- Covers the sloping front panel of a balance, seals its keys against spills and passes the finger's push to the switches.
- Datum: middle of the display window, measured on the panel's face.
- Panel: flat, 193 mm wide, from 27.7 mm above the datum to 51.5 mm below it in the middle. The lower edge is an arc of 560 mm radius.
- Window: a clear pane of 124 x 37 mm, flush with the panel. The visible field is 118 x 32 mm.
- Switches: six, 39 mm below the datum, at 18.3 mm pitch about the middle. Their 3.5 mm plungers end 0.5 mm above the panel, travel 0.3 mm and take 1.6 N.
- Level vial: 12 mm across, 82 mm to the right and 28 mm below; it must stay visible.
- Finger force about 4 N. Water and 70% ethanol.
- 3,000 a year.

The keys must be tight yet move 0.3 mm, so one sheet that flexes, unbroken over the keys, does both jobs. I take polycarbonate film 0.254 mm thick: it withstands 70% ethanol and can be embossed hot. Thicker film would add to the 1.6 N of the switch.

Each key is a raised pillow, 14 mm square at its foot and 0.5 mm high. Its underside therefore lies at the height of the plunger's end, and only paint and adhesive add play. The sides slope at 45°, because steeper ones would thin the film more in embossing. The raised edge also lets a finger find the key.

After embossing, a steel-rule die cuts the outline and openings, because a router would round the sharp corners of the window opening. The foil is 192 mm wide and stays just inside the flat, so no edge lifts over a curve. The 118 x 32 mm opening laps the window pane by 3 mm at the sides and 2.5 mm above and below, which covers its joint. A 12 mm hole shows the level.

CAD program (CadQuery, mm):

```python
"""Key foil. The origin lies on the panel's face, 40 mm above the middle of the display window; z points out of the panel."""

from math import radians, sqrt, tan

import cadquery as cq

HALF_WIDTH, NOSE_REACH, NOSE_R, CORNER_R = 106, 105, 560, 14
RAMP_ANGLE = 15
CASE_H = 16
FOIL_T, FOIL_TOP, FOIL_IN, EMBOSS_H = 0.254, -16.5, 10, 0.5  # stock overlay film of 10 mil
WINDOW_V = -40
WINDOW_SIZE = (118, 32)
KEY_V = -79
KEY_PITCH = 18.3
KEY_SIZE = 14
KEYS = [((k - 2.5) * KEY_PITCH, KEY_V) for k in range(6)]
LEVEL = (82, -68)
VIAL_D = 12


def slope(angle):
    return tan(radians(angle))


def foil_blank():
    w, h = WINDOW_SIZE
    half = HALF_WIDTH - FOIL_IN
    nose = FOIL_IN + CASE_H * slope(RAMP_ANGLE) - NOSE_REACH
    side = nose + NOSE_R - sqrt(NOSE_R**2 - half**2)
    window = (
        cq.Workplane("XY")
        .center(0, WINDOW_V)
        .rect(w, h)
        .extrude(FOIL_T)
        .edges("|Z")
        .edges("<Y")
        .chamfer(4)
    )
    return (
        cq.Workplane("XY")
        .moveTo(-half, FOIL_TOP)
        .lineTo(-half, side)
        .threePointArc((0, nose), (half, side))
        .lineTo(half, FOIL_TOP)
        .close()
        .extrude(FOIL_T)
        .edges("|Z")
        .edges("<Y")
        .fillet(CORNER_R - FOIL_IN)
        .edges("|Z")
        .edges(">Y")
        .fillet(1.5)
        .cut(window)
        .pushPoints([LEVEL])
        .circle(VIAL_D / 2)
        .cutThruAll()
    )


def key_pillows(lift):
    root = cq.Sketch().rect(KEY_SIZE, KEY_SIZE).vertices().fillet(1 + EMBOSS_H)
    return (
        cq.Workplane("XY", origin=(0, 0, lift))
        .pushPoints(KEYS)
        .placeSketch(root)
        .extrude(EMBOSS_H, taper=45)
    )


result = foil_blank().union(key_pillows(FOIL_T)).cut(key_pillows(0))
```
